Design the tension link of an over-centre lock that holds a folding drone arm open. Two work side by side, one on each flank of an 18 mm wide lever, between two 5 mm pins 74.9 mm apart. When the lock is shut the pair pulls 1 kN. The pull is set once at assembly, by an eccentric bush that shifts one pin by up to 0.6 mm either way, and after 0.06 mm of wear in the pins it may drop by no more than a quarter. It lives outdoors, and 600 are needed each year.

Each link carries 500 N, which is little; the wear is the real problem. A straight link of this section would stretch only about 0.03 mm under that pull, so 0.06 mm of wear would leave the lock slack. I bow the link by 9 mm to make it a spring. It then stretches about 0.35 mm, and the same wear costs a sixth of the pull.

The strip is 6.5 mm wide and 3 mm thick. At mid-bow, bending gives 500 × 9 / 21.1 = 213 MPa and tension adds 26 MPa. That makes 240 MPa with the lock shut. Each time the lever passes its dead centre, the pins stand 33 + 42 = 75.00 mm apart instead of 74.93, so the stretch rises to 0.42 mm and the stress to 240 × 0.42 / 0.35 = 288 MPa. That calls for 7075-T6, which yields at about 500 MPa. The eyes are 10 mm across. The outline is milled from sheet, since a laser would leave fine cracks in 7075 along the very edge that is stressed most. Both eyes are drilled and reamed in one jig, since the two links share the pull evenly only if their spacing matches. The links are then anodised, because bare 7075 pits outdoors.

CAD program (build123d, mm):

```python
"""Lock link."""

import math
from build123d import *

LOCK_X, LOCK_Z, LOCK_RISE, LOCK_SPAN = -14, 36, 15, 33  # link pin on the drone's body; the lever's pivot lies LOCK_SPAN from it, LOCK_RISE degrees above level
LOCK_CRANK, PAST_CENTRE, LOCK_PIN_D = 42, 5, 5
LINK_EYE = 10
LINK_WIDTH = 6.5
LINK_THICK = 3
LINK_BOW = 9  # bowed, the two links are a spring: 0.35 mm and 240 MPa at 1 kN


def sin(a):
    return math.sin(math.radians(a))


def cos(a):
    return math.cos(math.radians(a))


def polar(r, a, about=(0, 0)):
    return about[0] + r * cos(a), about[1] + r * sin(a)


LEVER_AT = polar(LOCK_SPAN, LOCK_RISE, (LOCK_X, LOCK_Z))
CRANK_AT = polar(LOCK_CRANK, LOCK_RISE - PAST_CENTRE, LEVER_AT)
LINK_LENGTH = math.dist((LOCK_X, LOCK_Z), CRANK_AT)

eyes = (0, 0), (LINK_LENGTH, 0)
with BuildPart() as link:
    with BuildSketch() as outline:
        with BuildLine(mode=Mode.PRIVATE) as bow:
            SagittaArc(*eyes, -LINK_BOW)
        SlotArc(bow.wire(), LINK_WIDTH)
        with Locations(*eyes):
            Circle(LINK_EYE / 2)
        fillet([v for v in outline.vertices() if 0 < v.X < LINK_LENGTH and v.Y < LINK_WIDTH / 2], 3)
        with Locations(*eyes):
            Circle(LOCK_PIN_D / 2, mode=Mode.SUBTRACT)
    extrude(amount=LINK_THICK)

result = link.part
```
